- Closes the belt room in the right side of a welding robot's forearm. It comes off for belt changes.
- Datum: the wrist's bend axis, x forward, z up; depth counts outward from the forearm's milled rim.
- The rim is 6.5 mm wide. Its outer edge is tangent to arcs about (−364, −11) R24.3, (0, 0) R51.3, (−140, −40) R118.3 and (−344, 34) R44.3, and hollow, R101.7, about (−95, −137).
- M4 threads at (−382, 10), (−348, 72), (−160, 72), (−60, 59), (33, 32), (33, −32), (−80, −30), (−175, −29), (−260, −29), (−345, −29). At (33, 32) a hexagon pillar, 8 mm across flats and 15 mm long, takes the screw's place and carries a cable clip.
- Turning screw heads stand out 6.7 mm at (−216, 49) and 6.5 mm at (0, 0). The pulley and belt round (0, 0) reach out to R36 and stand out 3.5 mm.
- Outside, the cover may add at most 15 mm: the arm works between clamps. Only the pillar and its clip stand out further.
- Spatter, dust, knocks; sealed with liquid gasket.
- 1,500 a year.

The screw heads need more than 6.7 mm inside, and 15 mm is allowed outside. A dish 12 mm high with a 4 mm roof leaves 8 mm of room, so 1.3 mm clear over the highest head.

I cast it in A356 in sand. A pressed cover would need a drawing tool for this long, hollow-sided outline and separate stiffening at the screws; a casting brings its bosses with it, and 4 mm of metal shrugs off spatter and knocks. The pattern is cheap at this volume.

The edge lies about 0.5 mm inside the forearm's, so a casting that is slightly off doesn't overhang. The cover's own rim is 6 mm wide and is milled flat for the gasket. Ten 4.5 mm holes go through inner bosses, and notches let the screw heads down to 4 mm above the joint. The notches are 12 mm wide and open above, so the pillar, 9.2 mm over its corners, goes in too. The bosses at (33, ±32) are the tightest spot beside the belt: 46 − 8 − 36 = 2 mm clear. Outer walls have 4° of draft and a 7 mm rounded edge.

The part in build123d (millimetres):

```python
"""Right cover. The wrist's bend axis is at x = 640, y = 0; y is the brief's z, and z is the depth outward from the forearm's rim."""

import math
from collections import namedtuple
from functools import cache
from build123d import *

def top(z, x=0, y=0):
    return Plane((x, y, z), (1, 0, 0), (0, 0, 1))


def under(z, x=0, y=0):
    return Plane((x, y, z), (1, 0, 0), (0, 0, -1))


def polar(radius, angle):
    return radius * math.cos(math.radians(angle)), radius * math.sin(math.radians(angle))


def corners(u0, u1, v0, v1):
    return [(u0, v0), (u1, v0), (u1, v1), (u0, v1)]


def disc(d, u=0, v=0):
    return [(u, v, d / 2)]


def oblong(u0, u1, v0, v1, r):
    return [(*p, r) for p in corners(u0 + r, u1 - r, v0 + r, v1 - r)]


def grown(circles, by):
    return [(u, v, r + by) for u, v, r in circles]


def flipped(items):
    """An outline or hole pattern as seen from the opposite side."""
    return [(u, -v, *rest) for u, v, *rest in reversed(items)]


Pocket = namedtuple("Pocket", "name floor circles height fit", defaults=[False])  # fit: a finished seat with a lead-in; a number gives a larger one
Holes = namedtuple("Holes", "name face points d depth kind fine", defaults=["drill", None])  # drill, tap, ream, flat, bore, cored (bored out of a cast hole) or sink; fine: a fine thread's pitch
PITCH = {3: 0.5, 4: 0.7, 5: 0.8, 6: 1, 8: 1.25, 10: 1.5, 12: 1.75, 16: 2, 20: 1.5, 25: 1.5}  # M20 and M25 are gland threads, EN 60423
CLEAR = {3: 3.4, 4: 4.5, 5: 5.5, 6: 6.6, 8: 9, 10: 11, 16: 18}
STOCK = 3  # on machined faces of castings
DRAFT = 1.5
LEAD_IN = 0.5
FOREARM_L = 640
FOREARM_SIDE = [(276, -11, 26), (545, -137, -100), (FOREARM_L, 0, 53), (500, -40, 120), (296, 34, 46)]
RIM_W = 8
COVER_H = 12
COVER_WALL = 4
COVER_SCREWS = [(258, 10), (292, 72), (480, 72), (580, 59), (FOREARM_L + 33, 32), (FOREARM_L + 33, -32), (560, -30), (465, -29), (380, -29), (295, -29)]


def cover_cuts(seen):
    """The milled joint face, the screw holes and their notches. seen lays out the points; list leaves them as they are."""
    return [Pocket("joint face", under(0), flipped(seen(oblong(230, 720, -75, 100, 34))), STOCK),
            Holes("screws", under(0), flipped(seen(COVER_SCREWS)), CLEAR[4], 6), Holes("screw notches", top(COVER_H), seen(COVER_SCREWS), 12, COVER_H - 4, "flat")]


def tangents(circles):
    """For each corner circle: itself, and the directions from its centre in which the outline meets and leaves it."""
    def normal(a, b):
        return math.degrees(math.atan2(b[1] - a[1], b[0] - a[0]) - math.acos((a[2] - b[2]) / math.dist(a[:2], b[:2])))
    ways = [normal(a, b) for a, b in zip(circles, circles[1:] + circles[:1])]
    return [(c, a, a + (b - a) % 360 - 360 * (c[2] < 0)) for c, a, b in zip(circles, ways[-1:] + ways, ways)]


def outline(circles):
    """The face inside the corner circles and their common tangents."""
    if len(circles) == 1:
        return Face(Wire.make_circle(circles[0][2], top(0, *circles[0][:2])))
    arcs = [[Vector(u, v) + Vector(*polar(r, t)) for t in (a, (a + b) / 2, b)] for (u, v, r), a, b in tangents(circles)]
    return Face(Wire([edge for arc, after in zip(arcs, arcs[1:] + arcs[:1]) for edge in (Edge.make_three_point_arc(*arc), Edge.make_line(arc[2], after[0]))]))


def polygon(points):
    return Face(Wire.make_polygon([(*p, 0) for p in points]))


def pad(plane, circles, height, edge=0, draft=DRAFT):
    """A drafted pad on a plane, with its upper edge rounded."""
    upper = grown(circles, -height * math.tan(math.radians(draft)))
    with BuildPart() as boss:
        loft([plane * outline(circles), plane.offset(height) * outline(upper)], ruled=True)
        if edge:
            fillet(boss.faces().sort_by(Axis(plane.origin, plane.z_dir))[-1].edges(), edge)
    return boss.part


def prism(plane, circles, height, mode=Mode.ADD):
    extrude(plane * outline(circles), height, dir=plane.z_dir, mode=mode)


def tap_pitch(holes):
    return holes.fine or PITCH.get(holes.d)


def drilled(holes):
    """Diameter and depth of the drill that opens these holes."""
    if holes.kind == "tap":
        return round(holes.d - tap_pitch(holes) + 0.01, 1), holes.depth + 2 * tap_pitch(holes)
    if holes.kind == "ream":
        return holes.d - (0.2 if holes.d < 13 else 0.5), holes.depth + 1
    return holes.d, holes.depth


def lead_of(seat):
    return LEAD_IN if seat.fit is True else seat.fit


def machine(*features):
    """Cuts pockets, seats and hole patterns into the piece in hand."""
    for f in features:
        if isinstance(f, Pocket):
            prism(f.floor, f.circles, f.height, Mode.SUBTRACT)
            if f.fit:
                (u, v, r), lead = f.circles[0], lead_of(f)
                with Locations(f.floor.location * Pos(u, v, f.height - lead / 2)):
                    Cone(r, r + lead, lead, mode=Mode.SUBTRACT)
            continue
        d, depth = drilled(f)
        point = 0 if f.kind in ("flat", "bore", "cored") else d / 2 / math.tan(math.radians(70))
        mouth = [(f.d, 0), (f.d / 2, -f.d / 2)] if f.kind == "sink" else [(f.d / 2, 0)]
        step = [(f.d / 2, -f.depth), (d / 2, -f.depth)] if d < f.d else []
        hole = Solid.revolve(Plane.XZ * polygon([(0, 0), *mouth, *step, (d / 2, -depth), (0, -depth - point)]), 360, Axis.Z)
        with Locations(*[f.face.location * Pos(*p) for p in f.points]):
            add(hole, mode=Mode.SUBTRACT)


def dished(circles, height, wall, rim, screws):
    """A cast cover with stock under its rim and a boss at each screw."""
    with BuildPart() as room:
        add(pad(top(-STOCK), grown(circles, -rim), height + STOCK - wall, 2, 3))
        for u, v in screws:
            add(pad(under(height), disc(17, u, -v), height + STOCK, draft=3), mode=Mode.SUBTRACT)
    with BuildPart() as cover:
        add(pad(top(-STOCK), circles, height + STOCK, 7, 4))
        add(room.part, mode=Mode.SUBTRACT)
    return cover.part


def cover_body(seen):
    return dished(seen(grown(FOREARM_SIDE, -2)), COVER_H, COVER_WALL, RIM_W - 2, seen(COVER_SCREWS))


@cache
def make_right_cover():
    with BuildPart() as cover:
        add(cover_body(list))
        machine(*cover_cuts(list))
    return cover.part


result = make_right_cover()
```
